A net post made of 20 mm square steel tube, with a 1.2 mm wall and outer corners of 2 mm radius, ends 148.5 mm above a table tennis table. Your part closes that end and guides the net's cord over it.

The cord is 1.5 mm thick and runs inside the net's top tape, 0.6 mm thick, whose upper edge must come to 152.5 mm. It arrives level from the table side, crosses the middle of the post and turns down the outer face, pulled with up to 60 N. It mustn't slip off sideways or chafe on the tube's end, and people must be able to lay it in from above. A fabric sleeve slides over the post each time the net is fitted, so nothing may stand out beyond the tube. The part has to stay in when the net comes off. Indoor use; 10,000 a year.

Height comes first: 152.5 less 0.6 mm of tape and 1.5 mm of cord leaves 150.4 mm for the cord's underside. A 2 mm head on the tube puts it at 150.5.

The plug is injection moulded in HDPE, which is slippery and tough enough to press in. Two upright cheeks, 16 mm long and 5 mm high, stand 2.5 mm apart on the head, so the cord drops in from above and can't wander. They taper by 3° to leave the mould. The head is 20 mm square like the tube, and its upper edges are rounded by 1 mm where the cord turns down.

Below, a hollow spigot reaches 12 mm into the 17.6 mm bore. It is 17 mm square, so it enters easily, and a narrow rib on each side does the gripping. The ribs measure 18.2 mm across, because the bore of such tube can vary by some 0.3 mm either way. Ribs only 0.08 mm over the nominal bore would be 0.22 mm loose in a 17.9 mm one, and the plug could come off with the sleeve; these are still 0.3 mm over. In a 17.3 mm bore they and the walls behind them have to give by 0.45 mm a side, which HDPE allows. Their lowest 2 mm slope in to 17 mm, so that they enter. The spigot's 1.2 mm walls have 0.5° of draft. The cord's pull presses the head onto the tube.

CAD program (CadQuery, mm):

```python
"""Post plug. z = 0 is the tube's end, 148.5 above the table; the cord crosses along x."""

import cadquery as cq

TUBE_R = 2
TUBE_WALL = 1.2
PLUG_RIB, PLUG_GRIP = 1.2, 0.6  # the ribs' width, also the spigot's wall; the ribs' excess over the nominal bore, both sides together
PLUG_LEAD = 2  # the ribs' lowest part, which slopes in to the spigot's width
DRAFT = 0.5
SHUT_OFF = 3
TUBE = 20
PLUG_T, PLUG_DEPTH, GROOVE_W, CHEEK_L, CHEEK_T, CHEEK_H = 2, 12, 2.5, 16, 2, 5  # the cord lies between two cheeks on the post's plug, at the net's height

bore = TUBE - 2 * TUBE_WALL
spigot = bore - PLUG_RIB / 2


def rounded_square(size, radius):
    return cq.Sketch().rect(size, size).vertices().fillet(radius)


plug = (
    cq.Workplane("XY")
    .placeSketch(rounded_square(TUBE, TUBE_R))
    .extrude(PLUG_T)
    .faces(">Z")
    .edges()
    .fillet(PLUG_T / 2)
)
cheeks = (
    cq.Workplane("XY")
    .workplane(offset=PLUG_T)
    .rarray(1, GROOVE_W + CHEEK_T, 1, 2)
    .slot2D(CHEEK_L, CHEEK_T)
    .extrude(CHEEK_H, taper=SHUT_OFF)
)
plug = plug.union(cheeks)

below = cq.Workplane("XY").workplane(invert=True)
reach, rib_end = (bore + PLUG_GRIP) / 2, -PLUG_DEPTH * 2 / 3
rib = [
    (-reach, 0),
    (reach, 0),
    (reach, rib_end + PLUG_LEAD),
    (spigot / 2, rib_end),
    (-spigot / 2, rib_end),
    (-reach, rib_end + PLUG_LEAD),
]
for side in ("XZ", "YZ"):  # ribs grip the tube
    plug = plug.union(
        cq.Workplane(side).polyline(rib).close().extrude(PLUG_RIB / 2, both=True)
    )

outside = below.placeSketch(rounded_square(spigot, TUBE_R)).extrude(PLUG_DEPTH, taper=DRAFT)
inside = below.placeSketch(
    rounded_square(spigot - 2 * PLUG_RIB, TUBE_R - PLUG_RIB)
).extrude(PLUG_DEPTH, taper=-DRAFT)

result = plug.union(outside).cut(inside)
```
